One gear of an equal pair is wanted for a robot's wrist drive. It passes the motor's turning from a side shaft to a hollow shaft on the arm's centre line, 87.5 mm away, at the same speed. The gear on the side shaft will be cut to the teeth that you choose.

Yours goes on the hollow shaft: 30.02 mm in diameter, with a 6 × 6 × 18 mm key sunk 3.5 mm. Along the shaft there are 25 mm between a coupling and the next gear.

Peak torque is 15.5 Nm, at up to 2,800 rpm, in both directions and with constant reversals. Play between the teeth may reach 0.3 mm. The gears dip in oil and can't be reached without opening the arm, so they should last as long as it does. 400 a year.

For equal gears the centre distance is module times teeth. Module 2.5 with 35 teeth gives exactly 87.5 mm, so standard hobs and no profile shift will do.

The width is 22 mm, which covers the key and leaves 3 mm of the space free. Peak tooth force is 15.5 / 0.04375 = 354 N, and bending at the root is under 20 MPa. Strength is therefore no issue; wear is. The teeth meet at 12.8 m/s for the arm's whole life, so I use 16MnCr5, hobbed and case-hardened.

The blank is a plain disc, 92.5 mm over the tips, without a hub. The bore is 29.98 mm, ground after hardening: pressed onto the 30.02 shaft, it keeps reversals from working at the key. A 6 mm keyway is broached before hardening. The teeth are thinned by 0.15 mm on each gear, which gives the pair 0.3 mm of play, so it can't jam when warm.

CAD program (CadQuery, mm):

```python
"""A5 gear."""

import math
import cadquery as cq

LEAD = 0.5  # lead-in chamfer of seats, spigots and shaft ends
TIGHT = 0.02
KEY_W = 6
KEY_ROOM = 2.8


def polar(radius, angle):
    return radius * math.cos(math.radians(angle)), radius * math.sin(math.radians(angle))


GEAR_M, GEAR_Z, GEAR_W, BACKLASH = 2.5, 35, 22, 0.15  # all wrist drive gears
SHAFT_PITCH = GEAR_M * GEAR_Z
TUBE_D = 30


def half_tooth(radius, teeth, play):
    """Half the angle that a 20 degree involute tooth spans at that radius."""
    base = GEAR_M * teeth / 2 * math.cos(math.radians(20))
    pressure = math.acos(min(base / radius, 1))
    return math.degrees((math.pi / 2 - play / GEAR_M) / teeth + math.tan(math.radians(20)) - math.radians(20) - math.tan(pressure) + pressure)


def gear_blank(bore):
    return (
        cq.Workplane("XY")
        .circle(GEAR_M * (GEAR_Z + 2) / 2)
        .circle(bore / 2)
        .extrude(GEAR_W)
        .edges("%CIRCLE")
        .chamfer(LEAD)
    )


bore = TUBE_D - TIGHT

radii = [SHAFT_PITCH / 2 + f * GEAR_M for f in (-1.25, -1, 0, 1.1)]
flanks = [[polar(r, 180 / GEAR_Z + s * (180 / GEAR_Z - half_tooth(r, GEAR_Z, BACKLASH))) for r in radii] for s in (-1, 1)]

tooth_gap = (
    cq.Workplane("XY")
    .moveTo(*flanks[0][1])
    .threePointArc(flanks[0][2], flanks[0][3])
    .lineTo(*flanks[1][3])
    .threePointArc(flanks[1][2], flanks[1][1])
    .lineTo(*flanks[1][0])
    .lineTo(*flanks[0][0])
    .close()
    .extrude(GEAR_W)
)
tooth_gaps = (
    cq.Workplane("XY")
    .polarArray(0, 0, 360, GEAR_Z)
    .eachpoint(lambda loc: tooth_gap.val().moved(loc))
)
keyway = cq.Workplane("XY").box(bore / 2 + KEY_ROOM, KEY_W, GEAR_W, centered=(False, True, False))

result = gear_blank(bore).cut(tooth_gaps).cut(keyway)
```
